- Last pinion of the drive that turns a toy's turret, and its overload release when a child holds the turret.
- Datum: the axle, with z = 0 at the rim of the driving cup and +z toward the ring gear.
- Driving cup (PA6): inside radius 7.6, floor at z = −1.45. It has twelve V-notches, 0.45 mm deep and 14° wide, and flat lands between them that come in to radius 7.53.
- Ring gear: 86 internal teeth, module 0.8, 20°, its axis 29.6 mm away; it spans z = 0.4 to 3.4.
- A plate lies at z = 3.6.
- Axle: fixed 2 mm steel pin.
- Must pass 53 N·mm at about 90 rpm, and slip below the 120 N·mm that the stalled motor can bring.
- Dry or lightly greased; 100,000 a year.

Pinion and release fit in one acetal moulding, because acetal makes both good teeth and good springs. The axle distance fixes the teeth: 86 − 2 x 29.6 / 0.8 = 12. They run from the cup's rim to z = 3.4, over the ring's whole width.

Inside the cup, a spoke on each side of the hub carries a bow with two free ends. That gives four arms, 1.35 mm thick and 1.4 mm high, each with a nose that fills a notch. Under overload the noses ride out by 0.45 mm, and by 0.52 mm at the middle of the flat lands. Over about 7.6 mm of arm, that strains the plastic by 1.5 x 1.35 x 0.52 / 7.6² = 1.8 %. In a sharp inside corner between spoke and bow that strain would at least double, and acetal that is bent again and again cracks from such corners. A radius of 0.5 mm there holds the rise to about a fifth.

I estimate slip at 80 N·mm, and a few per cent more because the radii stiffen the arms, between the two limits; a test has to confirm it, and the arms' thickness is the size to tune.

The underside runs 0.05 mm off the cup's floor, so the gate sits in a well 0.5 mm deep.

The part in build123d (millimetres):

```python
"""Yaw clutch pinion. Slips at an estimated 80 N mm, which is 0.57 N m on the turret.

Here z = 0 is the outer face of the driving cup, 2.3 below the cup's rim, which is the brief's datum.
"""

import math
from build123d import *

DRAFT = 1
ROOT = 0.5              # radius of the inside corners between spokes and bows, which bend at every overload
GATE_WELL = 0.5         # deep: sinks the gate's vestige under a face that runs
AXLE_D = 2
LEAD_IN = 0.3
FINE, COARSE = 0.5, 0.8                 # modules
SHIFT = 0.3
OUTPUT_Z = 12
WHEEL_T = 2.3
CLUTCH_GATE = (2.2, 1.8)                            # the gate's well in a clutch pinion: off the axis, across
CLUTCH_WEB, CLUTCH_R, CLUTCH_DEPTH, CLUTCH_NOTCHES, CLUTCH_FLANK = 0.85, 7.6, 0.45, 12, 7      # the flank in degrees of arc
SUB = Mode.SUBTRACT


def polar(r, angle, centre=(0, 0)):
    return centre[0] + r * math.cos(math.radians(angle)), centre[1] + r * math.sin(math.radians(angle))


def set_in(points, inset):
    """For each corner, counterclockwise: its place when set in by inset, the point as given, the ways in and out, and the turn."""
    if sum(a[0] * b[1] - a[1] * b[0] for a, b in zip(points, points[1:] + points[:1])) < 0:
        points = points[::-1]
    corners = [Vector(p[0], p[1]) for p in points]
    for k, (corner, point) in enumerate(zip(corners, points)):
        come, go = (corner - corners[k - 1]).normalized(), (corners[(k + 1) % len(corners)] - corner).normalized()
        turn = math.atan2(come.cross(go).Z, come.dot(go))
        yield corner + Vector(0, 0, 1).cross(come + go).normalized() * (inset / math.cos(turn / 2)), point, come, go, turn


def outline(points, inset=0, least=0.3):
    """A face through corners (x, y) or (x, y, radius), set in by inset; no radius shrinks under least."""
    stops, edges = [], []
    for corner, point, come, go, turn in set_in(points, inset):
        left = Vector(0, 0, 1).cross(come + go).normalized()
        radius = max(point[2] - inset * math.copysign(1, turn), least) if len(point) > 2 else 0
        reach = radius * abs(math.tan(turn / 2))
        crown = corner + left * math.copysign(radius / math.cos(turn / 2) - radius, turn)
        stops.append((corner - come * reach, crown if radius else None, corner + go * reach))
    for (start, crown, end), (following, _, _) in zip(stops, stops[1:] + stops[:1]):
        edges += [Edge.make_three_point_arc(start, crown, end)] if crown is not None else []
        edges.append(Edge.make_line(end, following))
    return Face(Wire(edges))


def block(x0, x1, y0, y1, radius=0):
    return outline([(x, y, radius) if radius else (x, y) for x, y in ((x0, y0), (x1, y0), (x1, y1), (x0, y1))])


def discs(points, d):
    return [Pos(*p) * Face(Wire.make_circle(d / 2)) for p in points]


def disc(d, at=(0, 0)):
    return discs([at], d)[0]


def merged(*faces):
    return faces[0].fuse(*faces[1:]).clean().faces()[0]


def prism(face, z0, z1, draft=DRAFT, on=Plane.XY):
    """The face extruded from z0 to z1, narrowing toward z1 by the draft."""
    solid = extrude(face, abs(z1 - z0), dir=(0, 0, 1), taper=draft, mode=Mode.PRIVATE).solid()
    return on.location * Pos(0, 0, z0) * (solid if z1 > z0 else solid.mirror(Plane.XY))


def pad(faces, z0, z1, draft=DRAFT, on=Plane.XY, mode=Mode.ADD):
    """Adds a drafted extrusion of each face to the piece being built."""
    add([prism(face, z0, z1, draft, on) for face in (faces if isinstance(faces, list) else [faces])], mode=mode)


def pocket(faces, mouth, floor, draft=DRAFT, on=Plane.XY):
    pad(faces, mouth, floor, draft, on, SUB)


def gate_well(gate, underside):
    off, across = gate
    pocket(disc(across, (off, 0)), underside, underside + GATE_WELL, 20)


def holes(points, d, z0, z1, on=Plane.XY):
    pocket(discs(points, d), z0, z1, 0, on)


def lead_ins(points, d, mouth, way, size=LEAD_IN, on=Plane.XY):
    """Countersinks holes that go in from mouth along way."""
    pocket(discs(points, d + 2 * size), mouth, mouth + way * (size + 0.05), 45, on)


def gear_face(module, teeth, shift=0.0, ring=False):
    """A 20 degree involute gear with a tooth on +X; for a ring, the room inside its teeth."""
    alpha, pitch = math.radians(20), module * teeth / 2
    base = pitch * math.cos(alpha)
    tip, root = pitch + module * (1.2 if ring else 0.9 + shift), pitch - module * (0.8 if ring else 1.2 - shift)
    thick = module * (math.pi / 2 + 2 * shift * math.tan(alpha) + (0.1 if ring else -0.1))
    involute = lambda a: math.tan(a) - a
    half = lambda r: math.degrees(thick / 2 / pitch + involute(alpha) - involute(math.acos(min(base / r, 1))))
    start = base if base > root + 0.05 else root
    flank = (start, start + 0.45 * (tip - start), tip)
    edges = []
    for k in range(teeth):
        mid, following = 360 * k / teeth, 360 * (k + 1) / teeth
        up, down = [polar(r, mid - half(r)) for r in flank], [polar(r, mid + half(r)) for r in reversed(flank)]
        gap = [down[-1], *([polar(root, mid + half(root)), polar(root, following - half(root))] if start > root else []), polar(start, following - half(start))]
        edges += [Edge.make_three_point_arc(*up), Edge.make_line(up[-1], down[0]), Edge.make_three_point_arc(*down),
                  *(Edge.make_line(a, b) for a, b in zip(gap, gap[1:]))]
    return Face(Wire(edges))


YAW_PINION_L = 3.4
NOTCHES = [360 * (k + 0.5) / CLUTCH_NOTCHES for k in range(CLUTCH_NOTCHES)]


def notch(angle):
    return [polar(CLUTCH_R, angle - CLUTCH_FLANK), polar(CLUTCH_R + CLUTCH_DEPTH, angle), polar(CLUTCH_R, angle + CLUTCH_FLANK)]


module = COARSE
teeth = OUTPUT_Z
length = YAW_PINION_L
arm = 1.35

outer, tip = CLUTCH_R - CLUTCH_DEPTH, NOTCHES[2]
end = tip + CLUTCH_FLANK
rims = [Edge.make_three_point_arc(*(polar(r, way * a) for a in (-end, 0, end))) for r, way in ((outer, 1), (outer - arm, -1))]
bow = Face(Wire([rims[0], Edge.make_line(rims[0] @ 1, rims[1] @ 0), rims[1], Edge.make_line(rims[1] @ 1, rims[0] @ 0)]))
noses = [outline([polar(outer - 0.3, a - CLUTCH_FLANK), *notch(a), polar(outer - 0.3, a + CLUTCH_FLANK)]) for a in (tip, -tip)]
with BuildPart() as pinion:
    pad(merged(disc(6.6), block(0.3 - outer, outer - 0.3, -0.9, 0.9), *(Rot(0, 0, a) * face for a in (0, 180) for face in (bow, *noses))),
        CLUTCH_WEB + 0.05, WHEEL_T, 0)
    fillet([edge for edge in pinion.edges().filter_by(Axis.Z)
            if abs(edge.center().Y) < 1 and outer - arm - 0.2 < abs(edge.center().X) < outer - arm], ROOT)
    pad(gear_face(module, teeth, SHIFT if module == FINE else 0), WHEEL_T, WHEEL_T + length, 0)
    holes([(0, 0)], AXLE_D + 0.12, 0, WHEEL_T + length)
    lead_ins([(0, 0)], AXLE_D + 0.12, WHEEL_T + length, -1)
    gate_well(CLUTCH_GATE, CLUTCH_WEB + 0.05)

result = pinion.part
```
